Each folding arm of a spraying drone is locked by an over-centre hand lever. A second device must keep that lever from being shaken or knocked open. Design the piece that sits on the lever and engages a fixed stud.

- Lever seat: a flat face 28 mm wide with two M3 threads, 9 mm apart. Take the line through them as datum. The seat ends 5 mm below it and 4.3 mm above it.
- Stud: round head, 7 mm in diameter, centred 24 mm below the datum. Its top stands 2.5 mm proud of the seat's plane.
- Body round the stud: a flat 1.5 mm below the seat's plane. It ends at an edge 38 mm below the datum, where it meets the body's round. That has a radius of 46 mm and its centre 15.5 mm below the datum and 41.5 mm behind the seat's plane.
- On opening, the lever moves up past the stud and outward.
- It must engage by itself, and only when the lever is fully home.
- Release: one thumb, 5 to 15 N, no tools.
- Rain, mud and farm chemicals.
- 3,000 a year.

The piece has to bend 2.5 mm, thousands of times, and hold without a separate spring. A flat leaf does both. It is laser-cut from 0.5 mm spring-hard 301 stainless, needs no bending tool and resists the chemicals.

The leaf is 16 mm wide and 54 mm long, which leaves 45 mm free below the seat. A slot 7.6 mm wide drops over the 7 mm head. Its lower edge lies 0.3 mm under the head, so the lever can barely move before it is caught. Until the lever is home, the leaf rides on top of the head and stands visibly off.

The tip runs on 22 mm past the slot as a thumb tab. A lifted leaf leaves its seat and bends from the lower rims of the M3 button heads, 47 mm from the tip. Lifting the slot's lower edge clear takes about 6 N at the tip. That puts 6 x 47 / 0.67 = 420 MPa into the root, and a little more, 6 x 27 / 0.35 = 460 MPa, beside the slot, which spring-hard 301 carries and soft stainless would not. Corners are rounded by 3 mm for the thumb.

The tab is this long so that a thumb can get behind it. If it ended 8 mm sooner, it would stand only 4 mm off the body. Where it ends now, the body has rounded away and leaves 11 mm.

The part in CadQuery (millimetres):

```python
"""Safety catch. y points up the lever and z out from its seat; the datum through the screws lies at y = 15.5."""

import cadquery as cq

BOTH = (1, -1)
CLEAR = {3: 3.4, 4: 4.5, 5: 5.5, 6: 6.6}
CATCH_Z = (-34.5, 19.5)  # the tip ends where the body has rounded away, so that a thumb gets behind it
CATCH_W = 16
CATCH_T = 0.5
CATCH_SCREWS = [(s * 4.5, 15.5) for s in BOTH]
STUD_Z = -8.5


def make_safety_catch():
    # it lands on the stud's head and snaps over it only when the lever is home
    leaf = (
        cq.Workplane("XY")
        .center(0, sum(CATCH_Z) / 2)
        .rect(CATCH_W, CATCH_Z[1] - CATCH_Z[0])
        .extrude(CATCH_T)
        .edges("|Z")
        .fillet(3)
    )
    slot_w = CAP_HEAD[4][0] + 0.6
    return (
        leaf.faces(">Z")
        .workplane(origin=(0, 0, 0))
        .pushPoints([(0, STUD_Z + 0.6)])
        .slot2D(1.2 + slot_w, slot_w, 90)
        .cutThruAll()
        .faces(">Z")
        .workplane(origin=(0, 0, 0))
        .pushPoints(CATCH_SCREWS)
        .hole(CLEAR[3])
    )


CAP_HEAD = {3: (5.5, 2.5), 4: (7, 3), 5: (8.5, 4), 6: (10, 5), 8: (13, 6)}  # ISO 4762: head, key

result = make_safety_catch()
```
